This is the lowest level of an indoor robot's base, 66 mm above the floor. 800 a year; wet mist settles on it.

Datum: robot centre; x sideways, y rearward, mm.
- Tyres: 140 diameter, 45 wide, at x ±157, y 15, axle 70 above the floor; travel 17 down, 16 up. Axle clamps (50 long) and motor leads move with them, inward to x ±79.
- Per wheel: two 12.7 guide rods, M6, at x ±115, y −27 and 57; bridge, M5, at x ±107.5 and ±122.5, y −66 and 96. It pushes up with 147 N, or 194 N at full travel.
- Casters: M5 on 38 square, about (±145, −244) and (±145, 184).
- Posts: M6, (±160, −122), (±108, 202).
- Battery straps: M5, (±85, −115 and 55).
- Motor driver: M4, (±69, −235 and −165). Camera: M4, (±56, −275).
- Power board: M3, (0 and ±75, 95 and 185).
- Skirts: inner faces x ±183.8, y −288.8 and 228.8; M4, 84 above the floor, at y −170, 113, 137 and, behind, x ±135.

One flat sheet can carry all these patterns, so the part is laser-cut from 3.04 mm S235, with six tabs bent up 26 mm to take the skirts' screws.

Each side has a stepped opening. The outer step is 148 mm long and leaves 4 mm before and behind the tyre. The inner one is 54 mm long and runs in to x 72, so that axle clamp and leads can drop through the plate. The ledges left beside it carry the guide rods.

That leaves a waist 144 mm wide. Taken as a beam between posts 324 mm apart, with all four springs' 389 N in the middle, it sees 389 × 324 / 4 = 31,500 N mm. Over 144 × 3.04² / 6 = 222 mm³ that is 142 MPa, below the 235 MPa yield.

The holes under 6 mm are sized for pressed-in nuts, studs and standoffs, so nobody has to hold a nut underneath. The cut edges are broken by 0.3 mm before powder coating.

The model, in FreeCAD:

```python
"""Bottom plate. x and y from the robot's centre; z = 0 on its underside, 66 above the floor."""

import FreeCAD as App
import Part
from FreeCAD import Vector
import math

SIDES = (-1, 1)


def pair(x, y):
    return [(-x, y), (x, y)]


def corners(x, y, about=(0, 0)):
    return [(about[0] + i * x, about[1] + j * y) for j in SIDES for i in SIDES]


def row(count, pitch, middle=0):
    return [middle + (i - (count - 1) / 2) * pitch for i in range(count)]


skin_t = 1.21
plate_t = 3.04
bend_r = 3.5
edge_break = 0.3  # large blanks are brushed on both faces before they are bent; small ones are tumbled
clear = {3: 3.4, 4: 4.5, 5: 5.5, 6: 6.6}
clinch_hole = {3: 4.2, 4: 5.4, 6: 8.7}
standoff_d = 4.2
stud_d = 5
base_half, base_front, base_rear, base_r = 185, -290, 230, 20
base_length, base_y = base_rear - base_front, (base_front + base_rear) / 2
inner_half = base_half - skin_t
inner_rear = base_rear - skin_t
plate_z = 66
skirt_seam_y = 125
skirt_screws_y, skirt_screws_x = (-170, skirt_seam_y - 12, skirt_seam_y + 12), 135
skirt_screws_z = plate_z + 18
posts = pair(160, -122) + pair(108, 202)
axle_y = 15
guide_x = 115
guide_y = 42
bridge_half = 62
bridge_studs = corners(7.5, bridge_half + 19)
well_x, well_half, notch_x, notch_half = 131.5, 74, 72, 27
caster_holes = 38
casters = corners(145, 214, (0, base_y))
caster_studs = [p for c in casters for p in corners(caster_holes / 2, caster_holes / 2, c)]
straps_y, strap_stud_x = row(2, 170, base_y), 85
driver_at, driver_screws = (0, -200), corners(69, 35)
depth_camera_y = -261
depth_bracket_screws = pair(56, -14)
power_at = (0, 140)
power_screws = [(x, y) for y in row(2, 90) for x in row(3, 75)]


def blank(size, at, r):
    """A rectangle of the plate's thickness, centred on at, with rounded corners."""
    corner = Vector(at[0] - size[0] / 2, at[1] - size[1] / 2, 0)
    box = Part.makeBox(size[0], size[1], plate_t, corner)
    return box.makeFillet(r, [e for e in box.Edges if e.BoundBox.ZLength > 1])


def flange(part, at, turn, half, height, t):
    """A flange with a relief at each end. at: where the outer faces meet; turn: from +x to inward along the sheet; half: half its width."""
    zone, relief = bend_r + t, max(t, 1.5)
    place = App.Placement(Vector(at[0], at[1], 0), App.Rotation(Vector(0, 0, 1), turn))

    gap = Part.makeBox(zone + t + 1, 2 * (half + relief), t + 2, Vector(-1, -half - relief, -1))

    def p(x, z):
        return Vector(x, -half, z)

    outer = zone - zone * math.sqrt(0.5)
    inner = zone - bend_r * math.sqrt(0.5)
    section = Part.Wire([
        Part.LineSegment(p(zone + t, 0), p(zone, 0)).toShape(),
        Part.Arc(p(zone, 0), p(outer, outer), p(0, zone)).toShape(),
        Part.LineSegment(p(0, zone), p(0, height)).toShape(),
        Part.LineSegment(p(0, height), p(t, height)).toShape(),
        Part.LineSegment(p(t, height), p(t, zone)).toShape(),
        Part.Arc(p(t, zone), p(inner, inner), p(zone, t)).toShape(),
        Part.LineSegment(p(zone, t), p(zone + t, t)).toShape(),
        Part.LineSegment(p(zone + t, t), p(zone + t, 0)).toShape(),
    ])
    strip = Part.Face(section).extrude(Vector(0, 2 * half, 0))

    part = part.cut(gap.transformed(place.toMatrix()))
    return part.fuse(strip.transformed(place.toMatrix())).removeSplitter()


def drill(part, d, points):
    return part.cut([Part.makeCylinder(d / 2, plate_t, Vector(x, y, 0)) for x, y in points])


def cut_edges(part, t):
    """Where the laser has cut the two faces of a sheet of thickness t, but for the holes of fasteners."""
    edges = []
    for e in part.Edges:
        if abs(e.Length - t) < 0.01 or len(e.Vertexes) == 1:
            continue
        middle = e.valueAt((e.FirstParameter + e.LastParameter) / 2)
        normals = [f.normalAt(*f.Surface.parameter(middle)) for f in part.ancestorsOfType(e, Part.Face)]
        if abs(normals[0].dot(normals[-1])) < 0.7:
            edges.append(e)
    return edges


def shifted(points, by):
    return [(x + by[0], y + by[1]) for x, y in points]


def less(size, wall):
    return tuple(s - 2 * wall for s in size)


def in_modules(points):
    """Places in both wheel modules, given about the middle of the guides."""
    return [(s * (guide_x + x), axle_y + s * y) for s in SIDES for x, y in points]


guides = [(0, -guide_y), (0, guide_y)]
strap_studs = [p for y in straps_y for p in pair(strap_stud_x, y)]
floor_screws = shifted(driver_screws, driver_at) + shifted(depth_bracket_screws, (0, depth_camera_y))
brushed = True

tab_h, hole_z = 26, skirt_screws_z - plate_z

part = blank(less((2 * base_half, base_length), skin_t + 0.5), (0, base_y), base_r - 2)
for at in pair(base_half, axle_y):
    part = part.cut(blank((2 * (base_half - well_x), 2 * well_half), at, 4))
    part = part.cut(blank((2 * (base_half - notch_x), 2 * notch_half), at, 4))

for s in SIDES:
    for y, w in ((skirt_screws_y[0], 14), (skirt_seam_y, 24)):
        part = flange(part, (s * inner_half, y), 180 if s > 0 else 0, w, tab_h, plate_t)
    part = flange(part, (s * skirt_screws_x, inner_rear), -90, 14, tab_h, plate_t)

part = part.cut([
    Part.makeCylinder(clinch_hole[4] / 2, 2 * base_half, Vector(-base_half, y, hole_z), Vector(1, 0, 0))
    for y in skirt_screws_y
])
part = part.cut([
    Part.makeCylinder(clinch_hole[4] / 2, base_rear, Vector(x, 0, z), Vector(0, 1, 0))
    for x, z in pair(skirt_screws_x, hole_z)
])
part = drill(part, clear[6], posts + in_modules(guides))
part = drill(part, stud_d, caster_studs + in_modules(bridge_studs) + strap_studs)
part = drill(part, clinch_hole[4], floor_screws)
part = drill(part, standoff_d, shifted(power_screws, power_at))
if brushed:
    part = part.makeChamfer(edge_break, cut_edges(part, plate_t))

result = part
Part.show(result)
```
